In a screw jack, a large gear on the central axis is turned by a pinion beside it. This part holds the pinion's drive and closes the top of the main bearing's housing.

- Housing: flat top, 247 mm outside, eight M5 threads on a 236 mm circle, starting 22.5° from the line to the drive.
- Bearing: its outer ring, 225 mm, stands 3 mm above that top and carries a 0.5 mm shim. It must be kept from lifting.
- A flange of 204 mm turns inside, level with this part.
- Drive: a reducer hangs below, its axis 165 mm from the centre. It has a 60 mm pilot, four M6 threads on a 70 mm circle at 45° to that line, and a pinion hub of 30 mm passing upward.
- Tooth force 660 N, peak 1.3 kN. The gears' centre distance must hold without adjustment.
- One per vehicle, 200 a year.

The centre distance decides how this is made. A laser cuts the outline from 9.53 mm S355, but the two seats that locate bearing and reducer are milled in one holding, so their spacing comes from the machine and not from assembly.

The main seat is a recess of 225.08 mm in the underside, 3.5 mm deep, with a small lead-in. It centres the plate on the bearing's own ring. Its depth takes the 3 mm of ring and the shim, so the plate can lie flat on the housing and still keep the ring down. The 212 mm opening clears the turning flange by 4 mm all round and overlaps the ring by 6.5 mm.

The outline is a 250 mm disc that runs out in straight flanks to a 44 mm radius round the reducer. The reducer's pilot sits in a 60 mm recess, and a 34 mm hole passes the pinion's hub.

The model, in CadQuery:

```python
"""Motor plate. Seats flat on the pedestal and carries the lift drive. The bearing centres it, and is kept down by it through a shim."""

from math import acos, atan2, cos, degrees, hypot, radians, sin
import cadquery as cq

PLATE_T = 9.53
CLEAR = {3: 3.4, 4: 4.5, 5: 5.5, 6: 6.6, 8: 9, 10: 11}  # ISO 273 medium
RECESS_PLAY, RECESS_LEAD_IN = 0.08, 0.3  # of the recess that centres the plate on the bearing: the middle of F8
NUT_BEARING = (180, 225, 22)
PROUD = 3
BEARING_SHIM = (213, 224.5, 0.5)  # peeled until the outer ring has 0 to 0.05 of play under the seated motor plate
PEDESTAL_D = 247
CLAMP_CIRCLE = 236
NUT_FLANGE_D = 204
LIFT_MODULE = 3
LIFT_TEETH = 88
LIFT_PINION = 22
LIFT_DRIVE_Y = LIFT_MODULE * (LIFT_TEETH + LIFT_PINION) / 2
OUTPUT = dict(body=80, pilot=60, circle=70, screw=6, collar=25, shaft=20, reach=38, key=6, hub=30, hole=34)  # of the reducer; hub is the pinion's, and hole is the plate's round it


def polar(c, r, angle):
    return c[0] + r * cos(radians(angle)), c[1] + r * sin(radians(angle))


def link(a, ra, b, rb):
    """Two circles and what lies between their tangents."""
    towards = degrees(atan2(b[1] - a[1], b[0] - a[0]))
    spread = degrees(acos((ra - rb) / hypot(b[0] - a[0], b[1] - a[1])))
    return (
        cq.Workplane("XY")
        .moveTo(*polar(a, ra, towards + spread))
        .threePointArc(polar(a, ra, towards + 180), polar(a, ra, towards - spread))
        .lineTo(*polar(b, rb, towards - spread))
        .threePointArc(polar(b, rb, towards), polar(b, rb, towards + spread))
        .close()
    )


def half_section(*points):
    """A turned piece's half section through (diameter, z)."""
    return cq.Workplane("XZ").polyline([(d / 2, z) for d, z in points]).close()


def reducer_seat(plate, y, output):
    """The pilot recess in a plate's underside, the shaft's hole and the four screw holes."""
    return (
        plate.faces("<Z").workplane(origin=(0, y, 0))
        .cboreHole(output["hole"], output["pilot"], 3.5)
        .faces(">Z").workplane(origin=(0, y, PLATE_T))
        .polarArray(output["circle"] / 2, 45, 360, 4)
        .hole(CLEAR[output["screw"]])
    )


NUT_RECESS = PROUD + BEARING_SHIM[2]


def bearing_recess(bearing, depth):
    """The wall of a recess that fits over a bearing's outer ring, from its mouth to its floor."""
    d = bearing[1] + RECESS_PLAY
    return [(d + 2 * RECESS_LEAD_IN, 0), (d, RECESS_LEAD_IN), (d, depth)]


recess = half_section((0, 0), *bearing_recess(NUT_BEARING, NUT_RECESS), (0, NUT_RECESS)).revolve(360, (0, 0), (0, 1))

plate = (
    cq.Workplane("XY")
    .circle(PEDESTAL_D / 2 + 1.5)
    .extrude(PLATE_T)
    .union(link((0, 0), 90, (0, LIFT_DRIVE_Y), 44).extrude(PLATE_T))
    .faces(">Z").workplane(origin=(0, 0, PLATE_T))
    .hole(NUT_FLANGE_D + 8)
    .faces(">Z").workplane(origin=(0, 0, PLATE_T))
    .polarArray(CLAMP_CIRCLE / 2, 22.5, 360, 8)
    .hole(CLEAR[5])
    .cut(recess)
)
plate = reducer_seat(plate, LIFT_DRIVE_Y, OUTPUT)

result = plate
```
